This plate ties together the sample feeder of an analyzer, 150 a year, and works at 70 °C. From the sample's drop line (x, y in mm), it lies on a block reaching from x -40 to 28, with M4 threads at (±22, ±11) and a 25 mm face seal; a floating seat of 17.75 needs an 18 mm bore at the origin. On top, M4 screws at (±23, ±20) hold a slide's bridge, 50 mm wide, and a tray, and an air cylinder, 39 mm wide, has M3 threads at x -128 and -83. A NEMA 17 motor hangs below at (23.25, -37.5), M4 bolts pass at (-12, -20) and (12, 20), and a 4 mm sensor passes at (-26, -42). A sheet skirt, inner faces at x -36.5 and 50.5, y -59 and 32.5, takes M3 screws at y -53 and -32 (left), x 14 and 36 (rear). A hand may press the cylinder's end with 50 N.

The flat seal face, the bore and the drives must stay true to each other, so one plate carries them all. It is milled from 6061-T6.

Eight millimetres of thickness lets the M4 heads sink 4.5 mm under the moving slide and leaves 3.5 mm beneath them. It also gives the skirt's M3 threads 2.5 mm of metal on each side in the plate's edge. The two motor screws under the bridge are sunk as well.

The body fills the skirt. For the cylinder, an arm 40 mm wide runs out to x -140, with 6 mm radii at its root. A hand's 50 N acts 100 mm from the block and gives 5 N m. The arm's section modulus is 427 mm³, so the stress is 12 MPa and the end gives by about 0.14 mm. The 18 mm bore has a lead-in for the seat's ring.

The model, in CadQuery:

```python
"""Head plate."""

import math
import cadquery as cq

X, Y, Z = cq.Vector(1, 0, 0), cq.Vector(0, 1, 0), cq.Vector(0, 0, 1)
SKIN = 1.52
PITCH = {3: 0.5, 4: 0.7, 5: 0.8, 8: 1.25, 12: 1}
TAP_DRILL = {3: 2.5, 4: 3.3, 5: 4.2, 8: 6.8, 12: 11}
CLEAR = {3: 3.4, 4: 4.5, 8: 9}
GATE_SCREWS = [(sx * 22, sy * 11) for sx in (-1, 1) for sy in (-1, 1)]
HEAD_BOLTS = [(-12, -20), (12, 20)]
HEAD_T = 8
BRACKET_X = (-38, 52)
BRACKET_Y = (-60.5, 34)
BRACKET_SCREWS = [((BRACKET_X[0], y), -X) for y in (-53, -32)] + [((x, BRACKET_Y[1]), Y) for x in (14, 36)]
ARM_X, ARM_HALF = -140, 20
TWIN_SCREWS = (-128, -83)
BRIDGE_SCREW = (23, 20)
SEAT_BORE = 18
SEAT_LEAD_IN = 0.6
POCKET_R = 66
HOME_AT = (-26, 24)
BELT_CENTRES = 36.78
MOTOR_Y = -37.5
MOTOR_X = math.sqrt(BELT_CENTRES**2 - (POCKET_R + MOTOR_Y) ** 2)
MOTOR_PILOT, MOTOR_HOLES = 22, 31  # NEMA 17
MOTOR_SCREWS = [(sx * MOTOR_HOLES / 2, sy * MOTOR_HOLES / 2) for sx in (-1, 1) for sy in (-1, 1)]


def tapped(m, point, way, depth):
    """A blind thread along way; the tap drill goes three pitches further and ends in a 140 degree point."""
    r, drill_r = m / 2, TAP_DRILL[m] / 2
    drill_depth = depth + 3 * PITCH[m]
    tip = drill_depth + drill_r * math.tan(math.radians(20))
    return (
        cq.Workplane(cq.Plane(origin=point, xDir=way.cross(Z), normal=Z))
        .polyline([(0, 0), (r, 0), (r, depth), (drill_r, depth), (drill_r, drill_depth), (0, tip)])
        .close()
        .revolve(360, (0, 0), (0, 1))
    )


x0, x1, y0, y1 = BRACKET_X[0] + SKIN, BRACKET_X[1] - SKIN, BRACKET_Y[0] + SKIN, BRACKET_Y[1] - SKIN
outline = [(x0, y0), (x1, y0), (x1, y1), (x0, y1), (x0, ARM_HALF), (ARM_X, ARM_HALF), (ARM_X, -ARM_HALF), (x0, -ARM_HALF)]
arm_root = cq.selectors.BoxSelector((x0 - 1, -ARM_HALF - 1, -1), (x0 + 1, ARM_HALF + 1, HEAD_T + 1))
motor = [(MOTOR_X + x, MOTOR_Y + y) for x, y in MOTOR_SCREWS]

plate = (
    cq.Workplane("XY")
    .polyline(outline)
    .close()
    .extrude(HEAD_T)
    .edges(arm_root)
    .fillet(6)
    .edges("|Z and <X")
    .fillet(1)
    .edges("|Z and (>X or <Y or >Y)")
    .fillet(2)
)

plate = (
    plate.faces(">Z")
    .workplane(origin=(0, 0, HEAD_T))
    .cskHole(SEAT_BORE, SEAT_BORE + 2 * SEAT_LEAD_IN, 90)
    .pushPoints([(MOTOR_X, MOTOR_Y)])
    .hole(MOTOR_PILOT + 0.5)
    .pushPoints(motor[::2] + [(x, 0) for x in TWIN_SCREWS])
    .hole(CLEAR[3])
    .pushPoints(motor[1::2])
    .cboreHole(CLEAR[3], 6.5, 3.5)  # these two lie under the bridge
    .pushPoints(GATE_SCREWS)
    .cboreHole(CLEAR[4], 8, 4.5)
    .pushPoints(HEAD_BOLTS)
    .hole(CLEAR[4])
    .rarray(2 * BRIDGE_SCREW[0], 2 * BRIDGE_SCREW[1], 2, 2)
    .hole(4)
    .pushPoints([(HOME_AT[0], HOME_AT[1] - POCKET_R)])
    .hole(9)  # for the home sensor's lead
)

for (x, y), way in BRACKET_SCREWS:
    plate = plate.cut(tapped(3, cq.Vector(x, y, HEAD_T / 2) - way * SKIN, -way, 6))

result = plate
```
